On each side of a pool cleaner one gear motor drives a front and a rear roller, and this pulley passes its torque to their two belts. The datum is the middle between the belts. They are HTD 5M, 9 mm wide, centred at ±5.5 mm, and run on 27 teeth. At assembly each belt is laid over the pulley sideways with 11 mm of slack, then tensioned. The stainless shaft is 8 mm across and carries a 3 × 20 mm cross pin, 14.3 mm inboard of the datum, over which the pulley must slide from the outer end. A hull wall lies 18 mm inboard, and a bush's flange 16.5 mm outboard. Two thin end flanges with 36 mm holes are welded on afterwards. Torque reaches 3.2 N m in both directions at 60 rpm, under water. Please allow for 12,000 pieces a year.

Two belts side by side need a flange between them, and that flange gives the mould its parting line: each half of the pulley draws away from it. Acetal suits the wet, sliding contact with belts and bush.

The pulley is 32.6 mm long. The middle flange has a radius of 22.4 mm, only 1.5 mm above the tooth tips and just below the belt's back, so a slack belt can be laid over it. A short spigot at the end of each tooth ring takes a welded flange.

Solid, the body would sink and distort the teeth. It is cored from both ends to a 32 mm hollow, with six ribs and about 2.6 mm under the grooves. The hub's thicker inner end is cored too, by a ring-shaped gap round the shaft.

The slot for the pin is open at the inner end, so the pulley slides on. The pin bears on about 3.7 × 3 mm a side at a mean radius of 6.9 mm: 3.2 N m gives 232 N, or about 21 MPa.

CAD program (FreeCAD, mm):

```python
"""Drive pulley."""

import math
import FreeCAD as App
import Part
from FreeCAD import Vector

BOTH = (1, -1)
DRAFT = 1
SEAT_DRAFT = 0.55
TRACK_X = 173
TRACK_W = 28
MID_X = TRACK_X + TRACK_W / 2
PITCH = 5
PULLEY_TEETH = 27
BELT_LAND = 0.57
PULLEY_L, PULLEY_HUB_D, PULLEY_LANE_END, PIN_X = 32.6, 19.6, 10.5, 172.7
PULLEY_FLANGE_R, PULLEY_HOLLOW = 22.4, 32  # a belt that is off its idler passes over these flanges
SHAFT_D = 8
Z = Vector(0, 0, 1)


def slope(degrees):
    return math.tan(math.radians(degrees))


def post(d, height, draft):
    """A round boss, or a core pin, of diameter d at its foot; a negative height hangs down."""
    return Part.makeCone(d / 2, d / 2 - abs(height) * slope(draft), abs(height), Vector(0, 0, 0), Vector(0, 0, height))


def band(circles):
    """A band laid counter-clockwise round circles (x, y, r); one with a negative r presses on its back.
    Gives for each circle the angles at which the band arrives and which it wraps, and the straight run to the next."""
    pairs = [(b[0] - a[0], b[1] - a[1], a[2] - b[2]) for a, b in zip(circles, circles[1:] + circles[:1])]
    leaves = [math.atan2(dy, dx) - math.acos(dr / math.hypot(dx, dy)) for dx, dy, dr in pairs]
    return [(leaves[k - 1], (leaves[k] - leaves[k - 1]) % math.tau - math.tau * (circles[k][2] < 0), math.sqrt(dx**2 + dy**2 - dr**2)) for k, (dx, dy, dr) in enumerate(pairs)]


def tangents(circles, grow=0):
    """The edges of a band, grown outward."""
    on = lambda c, a: Vector(c[0] + (c[2] + grow) * math.cos(a), c[1] + (c[2] + grow) * math.sin(a), 0)
    edges = []
    for circle, ahead, (arrives, wrap, _) in zip(circles, circles[1:] + circles[:1], band(circles)):
        edges.append(Part.Arc(on(circle, arrives), on(circle, arrives + wrap / 2), on(circle, arrives + wrap)).toShape())
        edges.append(Part.LineSegment(on(circle, arrives + wrap), on(ahead, arrives + wrap)).toShape())
    return edges


def loop(circles, grow=0):
    return Part.Face(Part.Wire(tangents(circles, grow)))


def toothed(teeth, length):
    """Teeth for an HTD 5M belt, standing on z = 0, a groove toward +x; they have their size half way up."""
    tips = teeth * PITCH / (2 * math.pi) - BELT_LAND
    step = 2 * math.pi / teeth
    profiles = []
    for z in (0, length):
        draft = (z - length / 2) * slope(0.51)
        tip_r = tips - draft
        centre_r = tips - 0.35
        groove_r = 1.85 + draft
        fillet_r = 0.42 - draft
        # angle from the middle of a groove to the centre of the fillet at its edge
        round_r = tip_r - fillet_r
        half = math.acos((round_r**2 + centre_r**2 - (groove_r + fillet_r) ** 2) / (2 * round_r * centre_r))

        def at(r, angle):
            return Vector(r * math.cos(angle), r * math.sin(angle), z)

        def corner(groove, side):
            """The fillet at one edge of a groove: its points on the groove, half way and on the tip."""
            centre = at(centre_r, groove)
            middle = at(round_r, groove + side * half)
            on_groove = centre + (middle - centre) * (groove_r / (groove_r + fillet_r))
            on_tip = at(tip_r, groove + side * half)
            out = (on_groove - middle) + (on_tip - middle)
            return on_groove, middle + out * (fillet_r / out.Length), on_tip

        edges = []
        for k in range(teeth):
            a = k * step
            start = corner(a, -1)
            end = corner(a, 1)
            ahead = corner(a + step, -1)
            edges.append(Part.Arc(start[0], at(centre_r - groove_r, a), end[0]).toShape())
            edges.append(Part.Arc(*end).toShape())
            edges.append(Part.Arc(end[2], at(tip_r, a + step / 2), ahead[2]).toShape())
            edges.append(Part.Arc(ahead[2], ahead[1], ahead[0]).toShape())
        profiles.append(Part.Wire(edges))
    return Part.makeLoft(profiles, True, True)


def rib(length, width, height):
    """A bar across the axis, standing on z = 0, with draft all round."""
    profiles = []
    for z in (0, height):
        x = length / 2 - z * slope(DRAFT)
        y = width / 2 - z * slope(DRAFT)
        profiles.append(Part.makePolygon([Vector(-x, -y, z), Vector(x, -y, z), Vector(x, y, z), Vector(-x, y, z), Vector(-x, -y, z)]))
    return Part.makeLoft(profiles, True, True)


lane = PULLEY_LANE_END - 0.7
teeth = toothed(PULLEY_TEETH, lane).rotated(Vector(0, 0, 0), Z, 90)
spigot = Part.makeCylinder(PULLEY_HOLLOW / 2 + 2, 1.5, Vector(0, 0, lane))  # a spigot for the flange
core = post(PULLEY_HOLLOW, PULLEY_L / 2, -DRAFT).translated(Vector(0, 0, 0.8))  # cored from both ends
bar = rib(PULLEY_HOLLOW + 2, 2, lane - 1)
ribs = [bar.rotated(Vector(0, 0, 0), Z, angle) for angle in (90, 210, 330)]

pulley = Part.makeCylinder(PULLEY_FLANGE_R, 1.4, Vector(0, 0, -0.7))
for s in BOTH:
    side = App.Placement(Vector(0, 0, 0.7 * s), App.Rotation(Vector(0, 1, 0), 0 if s > 0 else 180)).toMatrix()
    pulley = pulley.fuse([teeth.transformed(side), spigot.transformed(side)])
    pulley = pulley.cut(core.transformed(side))
    pulley = pulley.fuse([r.transformed(side) for r in ribs])

pulley = pulley.fuse([
    post(12.8, PULLEY_L / 2, 2 * DRAFT),
    post(PULLEY_HUB_D + 0.8, -PULLEY_L / 2, 2 * DRAFT),
]).removeSplitter()

ring = post(2 * 7.7, -PULLEY_L / 2, -DRAFT).cut(post(2 * 6.3, -PULLEY_L / 2, DRAFT))
pulley = pulley.cut(ring.translated(Vector(0, 0, -1.5)))
for s in BOTH:
    pulley = pulley.cut(post(SHAFT_D + 0.04, PULLEY_L / 2 * s, -SEAT_DRAFT))

# slot for the cross pin
slot = loop([(0, PIN_X - MID_X, 1.55), (0, PIN_X - MID_X - 5, 1.7)])
slot.Placement = App.Placement(Vector(-PULLEY_HUB_D, 0, 0), App.Rotation(Vector(1, 1, 1), 120))
pulley = pulley.cut(slot.extrude(Vector(2 * PULLEY_HUB_D, 0, 0)))

result = pulley.removeSplitter()
Part.show(result)
```
